Twelve ball joints link the rods of a picking robot to its arms and platform. This is the fixed half of one joint. Distances run from the ball's centre along the stud's axis.

- Plastic cup for a 26 mm ball, running dry
- The cup tilts 41° every way; its rim then leaves only 9 mm round the axis free, between 11 and 15 mm from the centre
- Aluminium block: face at 31 mm, then a 12 mm bore 24 mm deep with a 0.5 mm chamfer at its mouth, then M10 down to 40 mm below the face
- An M5 set screw presses on the stud 19 mm below that face
- Up to 1,900 N across the axis, reversing every cycle
- Replaceable with a spanner in the frame
- Splashes
- 2,400 a year

The load bends the stud back and forth, so its diameters matter. The tilting cup leaves 9 mm of radius; a 12 mm neck uses 6 and keeps clearance. At its foot, 16 mm from the centre, 1,900 N gives 1,900 × 16/170 = 179 MPa, and more at the fillets. Stainless 420 resists splashes and can be induction hardened from the ball to the first half of the pilot. The 2 mm fillets at both ends of the neck soften the notches.

Behind the neck a collar, 17 mm across flats, takes a spanner and bears on the block. The 12 mm pilot, 23 mm long, takes what bending the clamped collar doesn't, up to 1,900 × 31/170 = 347 MPa at its root, so the hardening covers that too. The pilot's far half stays soft for the set screw. A 0.5 mm radius at the pilot's root avoids a sharp corner.

The stud is turned from bar, its hexagon milled; ball, pilot and collar face are ground after hardening.

The part in build123d (millimetres):

```python
"""Ball stud."""

import math
from build123d import *

ROD_SPACING = 142
LEAD_IN = 0.5
BLOCK_HALF = 40
BALL_D, NECK_D, NECK_END, NECK_R, STUD_COLLAR_D, STUD_COLLAR_TOP, STUD_HEX = 26, 12, 16, 2, 20, 20, 17
STUD_PILOT_D, STUD_PILOT, STUD_THREAD, STUD_RELIEF = 12, 23, 16, (7.8, 2.5)
STUD_ROOT_R = 0.5  # between pilot and collar; it lies within the chamfer of the block's bore
STUD_SEAT = ROD_SPACING / 2 - BLOCK_HALF
NECK_START = math.sqrt(BALL_D ** 2 - NECK_D ** 2) / 2
STUD_END = STUD_SEAT + STUD_PILOT + STUD_THREAD
STUD_ROOT = (STUD_PILOT_D / 2 - 0.02, -STUD_SEAT)
STUD_SHANK = [(4, -STUD_END), (5, 1 - STUD_END), (5, -STUD_SEAT - STUD_PILOT - STUD_RELIEF[1]), (STUD_RELIEF[0] / 2, -STUD_SEAT - STUD_PILOT - STUD_RELIEF[1]),
              (STUD_RELIEF[0] / 2, -STUD_SEAT - STUD_PILOT), (STUD_PILOT_D / 2 - LEAD_IN, -STUD_SEAT - STUD_PILOT),
              (STUD_ROOT[0], LEAD_IN - STUD_SEAT - STUD_PILOT), STUD_ROOT, (STUD_COLLAR_D / 2, -STUD_SEAT),
              (STUD_COLLAR_D / 2, -STUD_COLLAR_TOP), (NECK_D / 2, -NECK_END), (NECK_D / 2, -NECK_START)]


def stud_section():
    with BuildSketch() as section:
        with BuildLine():
            Polyline((0, BALL_D / 2), (0, -STUD_END), *STUD_SHANK)
            ThreePointArc(STUD_SHANK[-1], (BALL_D / 2, 0), (0, BALL_D / 2))
        make_face()
        fillet([section.vertices().sort_by_distance((*corner, 0))[0] for corner in STUD_SHANK[-2:]], NECK_R)
        fillet(section.vertices().sort_by_distance((*STUD_ROOT, 0))[0], STUD_ROOT_R)
    return section.sketch


with BuildPart() as stud:
    with BuildSketch(Plane.XZ):
        add(stud_section())
    revolve(axis=Axis.Z)
    with BuildSketch(Plane.XY.offset(-STUD_SEAT)):
        Circle(STUD_COLLAR_D)
        RegularPolygon(STUD_HEX / 2, 6, major_radius=False, mode=Mode.SUBTRACT)
    extrude(amount=STUD_SEAT - NECK_END, mode=Mode.SUBTRACT)

result = stud.part
```
